One plate on each side of a tracked robot carries the wheels the track runs on. Datum: middle of the robot's length, on the line of the lower axles.

- Six lower axles at X ±59.5, ±178.5 and ±297.5, height 0. Three upper ones at X 0 and ±238, height 90. Each has an M10 stud 17.5 long, a 20 mm flange outside and a nut 8.4 high inside.
- Four M8 screws at X ±211, heights 10 and 94, hold the plate on 30 mm round spacers, 15 mm off the hull.
- The wheels begin 18 mm outboard of the plate's inner face. The track passes 58 mm below the datum and about 135 above.

On a stone, any one lower wheel may carry 630 N, acting 45 mm outboard of the inner face. Mud and grit everywhere. We need 100 a year.

The stud sets the thickness: 17.5 mm less an 8.4 mm nut leaves about 9, so I take 7.94 mm plate. It is 6061-T6, laser cut, with all holes in one setting so that the axles line up.

A strip 32 mm high joins the lower axles. Three uprights rise from it to the upper ones; the outer two are 59 mm wide and also take the hull screws. The rest is left open, so mud can fall through.

The worst bending is at an axle near the middle, between the outer uprights, 390 mm apart: 630 × 135.5 × 254.5 / 390 = 56 Nm. Through the 10.3 mm hole the strip has 1,310 mm³, so 43 MPa.

The wheel's overhang also twists the strip. Beyond the last upright that is 630 × 41 = 26 Nm, or 46 MPa of shear. The alloy yields at about 240 MPa, which leaves room for jolts.

CAD program (build123d, mm):

```python
"""Side plate. Here y is the height above the ground: the brief's datum, on the line of the lower axles, is at y = 109."""

from build123d import *

LINK_T = 18
SPIKE_L = 33
ROAD = dict(d=116, lip=48.5, dish=44, floor=22, drains=19.5, bearing="6201", pocket=(23, 39.5))
ROAD_PITCH, ROAD_Z = 119, SPIKE_L + LINK_T + ROAD["d"] / 2
ROLLER_Z = ROAD_Z + 90
ROAD_XS = [(i - 2.5) * ROAD_PITCH for i in range(6)]
ROLLER_XS = [i * 2 * ROAD_PITCH for i in (-1, 0, 1)]
AXLE_STUD_D = 10
PLATE_T = 7.94
PLATE_EDGE = 16
MOUNTS = [(x, z) for x in (-211, 211) for z in (119, 203)]
CLEAR = {3: 3.4, 4: 4.5, 5: 5.5, 6: 6.6, 8: 9}
CUT = Mode.SUBTRACT
Z = Vector(0, 0, 1)
STUBS = [(x, ROAD_Z) for x in ROAD_XS] + [(x, ROLLER_Z) for x in ROLLER_XS]


def side_plate_sketch():
    with BuildSketch() as sketch:
        with Locations((0, ROAD_Z)):
            SlotCenterToCenter(2 * ROAD_XS[-1], 2 * PLATE_EDGE)
        for x in ROLLER_XS:
            span = [x, *[a for a, _ in MOUNTS if a * x > 0]]
            with Locations(((min(span) + max(span)) / 2, (ROAD_Z + ROLLER_Z + 4) / 2)):
                RectangleRounded(max(span) - min(span) + 2 * PLATE_EDGE, ROLLER_Z + 4 - ROAD_Z + 2 * PLATE_EDGE - 2, PLATE_EDGE - 1)
        with Locations(*STUBS):
            Circle(AXLE_STUD_D / 2 + 0.15, mode=CUT)
        with Locations(*MOUNTS):
            Circle(CLEAR[8] / 2, mode=CUT)
    return sketch.sketch


sketch = side_plate_sketch()
thickness = PLATE_T

with BuildPart() as piece:
    extrude(sketch, thickness, dir=Z)

result = piece.part
```
